- Fixed end stop for the first, vertical axis of a robot arm, which must turn 165° each way.
- Stands behind the axis on the iron base, in a pocket 7 mm deep that is milled to suit it. Datum: the pocket's floor and the axis.
- Room: from radius 125 mm, where a rotating case passes, to 250. The turret sweeps past 59 mm above the floor.
- A steel dog, 26 mm in diameter, comes round at radius 167, from 10 to 35 mm above the floor, and strikes from either side.
- It first meets bought buffers, 25 mm in diameter and 13 high, with M6 studs 7 mm long. Their centres belong at radius 162, 20 mm up.
- Loads: 9.3 kN on a buffer at the drive's peak torque. In an overrun the dog pushes with up to about 31 kN as it bends; this part must survive.
- 600 a year. Oil mist and splashes.

The dog is meant to give way, so this block must not. It is milled from a sawn block of C45 and blackened.

Width sets the turning range. At 28 mm, with a buffer on each side, the stop is 54 mm across. The dog meets it asin((27 + 13) / 167) = 13.9° before the far point, so the axis turns 166°.

The struck end is 66 mm long and 33 high, which backs the whole buffer, from 7.5 to 32.5 mm. The outer end stands 49 mm high.

The pocket's wall takes the thrust. Two M12 screws, 66 mm apart with the blow between them, resist tipping. With 31 kN at the top edge they need 31 × 29.5 / 14 = 65 kN together, and the nearer one takes 46. Its proof load in class 12.9 is 82 kN. The screw in the tall end sits in a 20 mm counterbore, so both have the same length.

CAD program (CadQuery, mm):

```python
"""J1 stop. Its origin lies on the pocket's floor, 175 mm behind the axis, and +X looks to the axis.
J1_STOP and BUFFERS are places on the robot: x from the axis, z from the underside of the base."""

import math
import cadquery as cq

PITCH = {6: 1}  # ISO 261, coarse
CLEARANCE = {12: 13.5}  # ISO 273, medium

BLOCK_CORNER = 3
STOP_SIZE, STOP_X, STOP_SCREW_X = (94, 28, 49), -175, 33
STOP_ANVIL = (66, 33)
STOP_FLOOR = 121
STOP_FILLET = 5
BUFFER_X = -162
BUFFER_Z = 141
BUFFER_STUD = (6, 7)
J1_STOP = cq.Vector(STOP_X, 0, STOP_FLOOR)
BUFFERS = [cq.Vector(BUFFER_X, side * STOP_SIZE[1] / 2, BUFFER_Z) for side in (-1, 1)]


def tapped_hole(size, depth):
    """A drilled and threaded hole that runs from the origin to -Y."""
    pitch = PITCH[size]
    core = size - pitch
    drilled = depth + math.ceil(2.5 * pitch)
    tip = core / 2 / math.tan(math.radians(140 / 2))  # point of the drill
    return (
        cq.Workplane("XY")
        .polyline([(0, 0), (size / 2, 0), (size / 2, -depth), (core / 2, -depth), (core / 2, -drilled), (0, -drilled - tip)])
        .close()
        .revolve(360, (0, 0, 0), (0, 1, 0))
    )


length, width, height = STOP_SIZE
low = STOP_ANVIL[1]
start, step = -length / 2, length / 2 - STOP_ANVIL[0]

# The side of the stop block
stop = (
    cq.Workplane("XZ")
    .polyline([(start, 0), (-start, 0), (-start, low), (step, low), (step, height), (start, height)])
    .close()
    .extrude(width / 2, both=True)
)
stop = stop.edges("|Y and (<X or >X or >Z)").fillet(BLOCK_CORNER)
stop = stop.edges(cq.selectors.NearestToPointSelector((step, 0, low))).fillet(STOP_FILLET)

# J1 stop screws, one of them in a counterbore
screw_holes = (
    cq.Workplane("XY")
    .pushPoints([(-STOP_SCREW_X, 0), (STOP_SCREW_X, 0)])
    .circle(CLEARANCE[12] / 2)
    .extrude(low)
)
counterbore = (
    cq.Workplane("XY", origin=(-STOP_SCREW_X, 0, low))
    .circle(20 / 2)
    .extrude(height - low)
)
stop = stop.cut(screw_holes).cut(counterbore)

# Buffers
buffer_hole = tapped_hole(BUFFER_STUD[0], BUFFER_STUD[1] + 2)
for place, turn in zip(BUFFERS, (180, 0)):
    stop = stop.cut(buffer_hole.rotate((0, 0, 0), (0, 0, 1), turn).translate(place - J1_STOP))

result = stop
```
